On a welding robot's elbow, one bracket holds both the end of a cable conduit and a post that guides the torch hose.

Datum: the lower fixing screw, on the elbow's upright pad; distances forward, up, and inward from the pad's face.

- Elbow: two M6 threads, the second 20 mm above the first.
- Hose post: 26 mm across, upright, held by an M6 screw from below; its foot is 54 mm forward, 65 up and 50 inward.
- Conduit clip: M6 thread 5 mm back, 91 up and 25 inward. Its seat rises inward by 20°, so that the conduit leads away from the upper arm.
- The upper arm sweeps past: more than 71 mm up and less than 15 mm inward, nothing may lie over 5 mm behind the screws.
- Load: 100 N from the hose, 80 mm above the post's foot, any way.
- 300 a year.

Two seats at different heights and angles on one upright pad suit a folded plate. I use 6 mm S235, laser-cut and bent twice, with an inner radius of 6 mm.

The upright plate widens forward from the two screws. At its top, a shelf 32 mm wide folds square inward and carries the post. Beside it, past a 6 mm gap that lets the two bends differ, a tab folds by only 70°, which gives the clip its 20° slope.

The tab's bend begins at the line of the screws, to leave the upper arm its room. The clip's thread lies behind that line, so an ear reaches back from the tab, further inward where the arm doesn't pass. Six millimetres of steel also takes the M6 thread without a nut.

The hose's 100 N acts 92 mm above the foot of the shelf's bend and 53 mm inward of the plate's middle. Pulling square to the line between them, it has a lever of √(92² + 53²) = 106 mm, which makes 10.6 N m there. Over 32 × 6² / 6 = 192 mm³ that is 55 MPa, and S235 yields at 235 MPa. Powder coat protects the bracket.

CAD program (FreeCAD, mm):

```python
"""Elbow bracket. The origin is on the elbow's axis: x forward, z up, and inward is -y. The lower fixing screw meets the pad's face at (124, 96, 95)."""

import math
import FreeCAD as App
import Part
from FreeCAD import Vector

CLEAR = {3: 3.4, 4: 4.5, 5: 5.5, 6: 6.6, 8: 9, 10: 11, 12: 13.5, 16: 18}  # ISO 273, medium

BRACKET_T = 6
BRACKET_R = 6
BRACKET_Y, BRACKET_SPOTS = 96, [(124, 95), (124, 115)]
BRACKET_X, BRACKET_Z = (112, 138, 156, 162, 194), (84, 140, 160, 178)  # edges of the cable bracket: foot, flank, shelf, tab
BRACKET_TAB_X, BRACKET_TAB_Y, BRACKET_SHELF_Y = 124, 56, 30  # the tab is cut back for the upper arm
BRACKET_EAR = (109, 140, BRACKET_TAB_Y, 74)  # x from and to, y from and to, before the tab is tilted
TAB_ANGLE = 70
TAB_FOLD = Vector(0, BRACKET_Y - BRACKET_R, BRACKET_Z[3] - BRACKET_T - BRACKET_R)
POST_AT = (178, 46)
BRACKET_THREAD_AT, BRACKET_THREAD_D = (119, 65), 6


def tilted(shape):
    """A piece of the level tab, turned to the tab's angle."""
    return shape.rotated(TAB_FOLD, Vector(1, 0, 0), TAB_ANGLE - 90)


def flange(x, z, width, leg, angle=90):
    """A bend and its leg, from the plate's upper edge at z, folded inward."""
    centre = Vector(x, BRACKET_Y - BRACKET_R, z)
    inner, outer = BRACKET_R, BRACKET_R + BRACKET_T

    def spot(r, turn, along=0):
        t = math.radians(turn)
        return centre + Vector(0, r * math.cos(t) - along * math.sin(t), r * math.sin(t) + along * math.cos(t))

    straight = leg - BRACKET_R
    side = Part.Wire([
        Part.Arc(spot(inner, 0), spot(inner, angle / 2), spot(inner, angle)).toShape(),
        Part.LineSegment(spot(inner, angle), spot(inner, angle, straight)).toShape(),
        Part.LineSegment(spot(inner, angle, straight), spot(outer, angle, straight)).toShape(),
        Part.LineSegment(spot(outer, angle, straight), spot(outer, angle)).toShape(),
        Part.Arc(spot(outer, angle), spot(outer, angle / 2), spot(outer, 0)).toShape(),
        Part.LineSegment(spot(outer, 0), spot(inner, 0)).toShape(),
    ])
    return Part.Face(side).extrude(Vector(width, 0, 0))


def bracket_plate():
    (rear, foot, tab_x, _, front), (bottom, flank, shelf, tab) = BRACKET_X, BRACKET_Z
    points = [(rear, bottom), (foot, bottom), (front, flank), (front, shelf - bend), (tab_x, shelf - bend), (tab_x, tab - bend), (BRACKET_TAB_X, tab - bend), (rear, flank)]
    flat = Part.makePolygon([Vector(x, BRACKET_Y, z) for x, z in points + points[:1]])
    plate = Part.Face(flat).extrude(Vector(0, BRACKET_T, 0))
    middle = BRACKET_Y + BRACKET_T / 2
    corners = [e for e in plate.Edges if abs(e.CenterOfMass.y - middle) < 0.01 and e.CenterOfMass.z < flank + 0.01]
    return plate.makeFillet(6, corners)


def bracket_ear():
    x0, x1, y0, y1 = BRACKET_EAR
    level = BRACKET_Z[3] - BRACKET_T
    ear = Part.makeBox(x1 - x0, y1 - y0, BRACKET_T, Vector(x0, y0, level))
    middle = level + BRACKET_T / 2
    corners = [e for e in ear.Edges if abs(e.CenterOfMass.z - middle) < 0.01 and e.CenterOfMass.x < x0 + 0.01]
    return tilted(ear.makeFillet(6, corners))


bend = BRACKET_T + BRACKET_R
tab = flange(BRACKET_TAB_X, BRACKET_Z[3] - bend, BRACKET_X[2] - BRACKET_TAB_X, BRACKET_Y - BRACKET_TAB_Y, TAB_ANGLE)
shelf = flange(BRACKET_X[3], BRACKET_Z[2] - bend, BRACKET_X[4] - BRACKET_X[3], BRACKET_Y - BRACKET_SHELF_Y)
bracket = bracket_plate().multiFuse([tab, shelf, bracket_ear()]).removeSplitter()

holes = [Part.makeCylinder(CLEAR[6] / 2, BRACKET_T, Vector(x, BRACKET_Y, z), Vector(0, 1, 0)) for x, z in BRACKET_SPOTS]
holes.append(Part.makeCylinder(CLEAR[6] / 2, BRACKET_T, Vector(*POST_AT, BRACKET_Z[2] - BRACKET_T)))
holes.append(tilted(Part.makeCylinder(BRACKET_THREAD_D / 2, BRACKET_T, Vector(*BRACKET_THREAD_AT, BRACKET_Z[3] - BRACKET_T))))

result = bracket.cut(holes)
Part.show(result)
```
